To shed the last drop, a pipette pushes this hollow plunger 3.5 mm down into its nose, which must displace at least 5.1 µL of air. Depths are from its upper end at rest, which a plastic head holds over the first 3.7 mm: a 0.9 mm piston wire slides inside it without touching, down to 20.5 mm; an O-ring (1.5 mm inside, 0.8 mm cord) in a gland 2.95 mm across seals its outside between 20.7 and 21.7 mm, and the plunger is pushed through this ring from above at assembly; the nose's bore then narrows from 1.95 mm at 21.7 mm to 1.75 mm at 32.2 mm, and more steeply below. Seal friction is at most 3 N, steam at 121 °C condenses on it, air left in the nose should be small, and 40,000 are made a year.

Displacement and seal both hang on the outside diameter. At 1.6 mm the area is 2.01 mm², so 3.5 mm of travel moves 7.0 µL. The O-ring's gap is then (2.95 − 1.6) / 2 = 0.675 mm, a squeeze of 16%. In the nose just under 0.1 mm a side is left at full travel, so there is no room for more.

The 1.1 mm bore clears the wire by 0.1 mm a side and leaves a wall of 0.25 mm. Stainless steel 316 makes so thin a wall stiff enough and doesn't rust in steam. The part is cut from needle tube, then ground centreless and polished, because a rough surface would wear the ring.

It is 27.7 mm long. Pressed down, it ends at 31.2 mm, 1 mm before the nose narrows steeply; the length below the ring takes up air. The lower end tapers to 1.3 mm over 0.6 mm. It thus enters the 1.5 mm ring freely and stretches it gradually.

The model, in OpenSCAD:

```openscad
// Cylinder tube, drawn upward from its lower end at z = 0. That end is tapered to enter the O-ring.

$fn = 96;

cylinder_h = 12.5;
cylinder_d = 1.6;
cylinder_bore = 1.1;
tube_lead_in = 0.15;
head_h = 36.5;
head_length = 4.8;
head_recess = 1.1;
guide_h = head_h + head_length;
seal_h = guide_h - head_recess;
cylinder_length = seal_h - cylinder_h;

inside = cylinder_bore / 2;
outside = cylinder_d / 2;

rotate_extrude()
    polygon([
        [inside, 0],
        [outside - tube_lead_in, 0],
        [outside, 4 * tube_lead_in],
        [outside, cylinder_length],
        [inside, cylinder_length]
    ]);
```
